Two beams, 400 a year, run from front to back under the floor of a wheeled pump cabinet and carry it on its castors. Measured from the middle of the beam's top face, which bears on the floor, a cross beam 30 mm wide and 40 high meets the inner side at 120 mm to the front and to the rear, where the cabinet's posts also stand; castor pads 30 mm square lie 40 mm below, at 142 mm to the front and rear, and the castors' M10 stems stand 4 mm out of their tops; the floor's folded edges leave 17 mm beside the centreline on the outer side and 168 mm towards each end. The cabinet weighs 36 kg and can rest on two castors, with 177 N on each and the wheel trailing up to 16 mm further out, on a wet floor.

This beam links floor, cross beams and castors, and gets wet from below. It is 304 stainless rectangular tube, 30 × 40 mm with a 3 mm wall, sawn to 330 mm. Standing upright, the tube fills the 40 mm between floor and pads, and its width matches the pads. It stays 2 mm clear of the floor's folded edge at the side and 3 mm at each end.

Strength doesn't decide the section. With 177 N on a castor, the moment at the post is 177 × (142 + 16 − 120) = 6.7 N·m, and over a section modulus of about 3,800 mm³ that is 1.8 N/mm².

Two 11 mm holes, 284 mm apart, go through the lower wall only. They take the 4 mm of stem that stands out of each pad; without them the stem would meet the wall before the castor was tight. The ends stay open, so no air is shut in during welding and water can run out.

The model, in CadQuery:

```python
"""Base beam, upright, with its length along x. The origin is at the tube's centre, 20 mm below the middle of its top face."""

import cadquery as cq

CLEAR = {3: 3.4, 4: 4.5, 5: 5.5, 6: 6.6, 8: 9, 10: 11}
CASTOR_Y = 142
CASTOR_STEM = 10
BEAM_W, BEAM_H, BEAM_WALL, BEAM_R, BEAM_L = 30, 40, 3, 4.5, 330  # the underframe's tube


def rounded_bar(w, h, r):
    return cq.Workplane("XY").box(BEAM_L, w, h).edges("|X").fillet(r)


beam = rounded_bar(BEAM_W, BEAM_H, BEAM_R).cut(
    rounded_bar(BEAM_W - 2 * BEAM_WALL, BEAM_H - 2 * BEAM_WALL, BEAM_R - BEAM_WALL)
)

stem_holes = (
    cq.Workplane("XY")
    .rarray(2 * CASTOR_Y, 1, 2, 1)
    .circle(CLEAR[CASTOR_STEM] / 2)
    .extrude(-BEAM_H / 2)
)

result = beam.cut(stem_holes)
```
